A small steel valve in a helium port needs a soft sealing ring. Positions are from the ring's rear face, forward.

- The valve offers a groove with an 11.5 mm core, 2 mm long. Behind it stands a steel rim of 17.6 mm, chamfered to 17 mm at the groove, in front a lip of 13 mm.
- The ring closes on a 45° conical steel seat, which narrows forward to a 15 mm throat at 1 mm. The steel rim lands on the same cone and fixes the valve's position.
- It must seal 14 bar of helium from behind, and also hold while the vessel is evacuated, when only a spring keeps the valve shut.
- It meets traces of compressor oil at 10 to 40 °C.
- When the valve opens, gas rushes past and must not dislodge it.
- Quantity: 6,000 a year.

The steel rim fixes where the valve stops, so the ring's own shape decides the squeeze. It is 16 mm across up to 0.9 mm from the rear face, where the seat measures 15.2 mm. That edge is pressed 0.4 × cos 45° = 0.3 mm into the cone when the charge drives the rim home; with only the spring behind it, it may sink in less.

Rubber needs somewhere to go. At its rear face the ring is 0.5 mm smaller in radius than the cone. In front it tapers to 13 mm, flush with the lip. The throat's edge presses 0.2 mm into this taper, so it must carry no burr; from 1.3 mm on the ring is clear of the throat and free to bulge.

I choose chloroprene, which stands traces of oil at these temperatures. The ring is compression moulded straight into the groove. It never has to stretch over the lip, and the lip's 0.75 mm of height holds it against the rush of gas. The mould parts away from the sealing edge, so no flash lies on it.

The model, in build123d:

```python
"""Poppet seal. Drawn as moulded: the charge presses its edge 0.3 into the seat, with room to bulge on both sides."""

from build123d import *

TIP_D = 13
SEAL_BORE, SEAL_D, SEAL_T, SEAL_EDGE_Z = 11.5, 16, 2, 0.9


def half_section(*points):
    """The face to revolve about Z, from (diameter, z) corners."""
    with BuildSketch(Plane.XZ) as section:
        with BuildLine():
            Polyline(*[(d / 2, z) for d, z in points], close=True)
        make_face()
    return section.sketch


with BuildPart() as seal:
    revolve(half_section((SEAL_BORE, 0), (SEAL_D, 0), (SEAL_D, SEAL_EDGE_Z), (TIP_D, SEAL_T), (SEAL_BORE, SEAL_T)), Axis.Z)

result = seal.part
```
